People unplug servos by pulling on the wires. This piece must keep that pull, and the bending where the lead leaves the case, away from the solder joints inside.

The lead is flat: three PVC-covered cores side by side, each 1.1 mm in diameter. It crosses the case's end wall, which is 1.2 mm thick, through a square-cornered opening 4.7 mm wide and 2.3 mm high. The opening is split between two case pieces that close on it from above and below, so the part can be laid in before they meet. Inside, the cores turn down to a circuit board that begins 3.4 mm behind the wall's outer face. The air outside is dusty. Quantity: 300,000 a year.

The case closes round this part, so it can be taller than the opening on both sides of the wall. It is injection moulded in TPE directly onto the lead, in a grade that bonds to PVC; a pull on the cores then passes into the sleeve without a clamp.

The neck is 4.7 mm wide and 2.5 mm high. The 2.3 mm opening squeezes it by 0.2 mm, which grips it and closes the gap to dust. Behind the wall a flange 0.8 mm thick and 3.8 mm high overlaps the opening by 0.75 mm above and below, and takes the pull. It ends 2.1 mm behind the wall's outer face, clear of the board.

Outside, a sleeve 5.6 x 3.2 mm stands out 4.2 mm and tapers by 3 degrees a side, so the lead bends gradually. The inner mouth is flared by 0.2 mm where the cores turn down.

The part in OpenSCAD (millimetres):

```openscad
// Strain relief. Moulded onto the lead. Along x; the outside of the case's end wall is at x = 0.

$fn = 96;
eps = 0.01;

EDGE_R = 0.3;
WALL = 1.2;
CORE_D = 1.1;
SLEEVE_W = 5.6;
SLEEVE_H = 3.2;
SLEEVE_L = 4.2;
SLEEVE_R = 1.0;
TAPER = 3;
NECK_W = 4.7;
NECK_H = 2.3;
FLANGE_T = 0.8;
FLANGE_R = 0.5;
SQUEEZE = 0.2;
FLARE = 0.2;

flange_end = WALL + 0.1 + FLANGE_T;

// Lays a shape drawn in xy across the lead, with its z along x
module along_x(x = 0) {
    translate([x, 0, 0]) rotate([90, 0, 90]) children();
}

module rounded_rectangle(w, h, r) {
    offset(r) square([w - 2 * r, h - 2 * r], center = true);
}

// One tapered corner of the sleeve, with its far edge rounded
module sleeve_corner() {
    arc_x = SLEEVE_R - (SLEEVE_L - EDGE_R) * tan(TAPER) - EDGE_R / cos(TAPER);
    arc_y = SLEEVE_L - EDGE_R;
    steps = 24;
    rotate_extrude()
        polygon(concat(
            [[0, 0], [SLEEVE_R, 0]],
            [for (i = [0:steps])
                let (a = TAPER + (90 - TAPER) * i / steps)
                [arc_x + EDGE_R * cos(a), arc_y + EDGE_R * sin(a)]],
            [[0, SLEEVE_L]]
        ));
}

module sleeve() {
    mirror([1, 0, 0]) along_x()
        hull()
            for (y = [-1, 1], z = [-1, 1])
                translate([y * (SLEEVE_W / 2 - SLEEVE_R), z * (SLEEVE_H / 2 - SLEEVE_R), 0])
                    sleeve_corner();
}

// Slot for three cores side by side
module core_slot(h, r1, r2) {
    hull()
        for (y = [-CORE_D, CORE_D])
            translate([y, 0, 0]) cylinder(h = h, r1 = r1, r2 = r2);
}

difference() {
    union() {
        sleeve();

        // the neck, which the notch squeezes
        along_x(-eps)
            linear_extrude(WALL + 0.1 + 2 * eps)
                square([NECK_W, NECK_H + SQUEEZE], center = true);

        // flange behind the wall
        along_x(WALL + 0.1)
            linear_extrude(FLANGE_T)
                rounded_rectangle(NECK_W, SLEEVE_H + 0.6, FLANGE_R);
    }

    along_x(-SLEEVE_L - 1)
        core_slot(SLEEVE_L + flange_end + 2, CORE_D / 2, CORE_D / 2);

    // the cores turn down to the board here
    along_x(flange_end - FLARE)
        core_slot(FLARE + eps, CORE_D / 2, CORE_D / 2 + FLARE + eps);
}
```
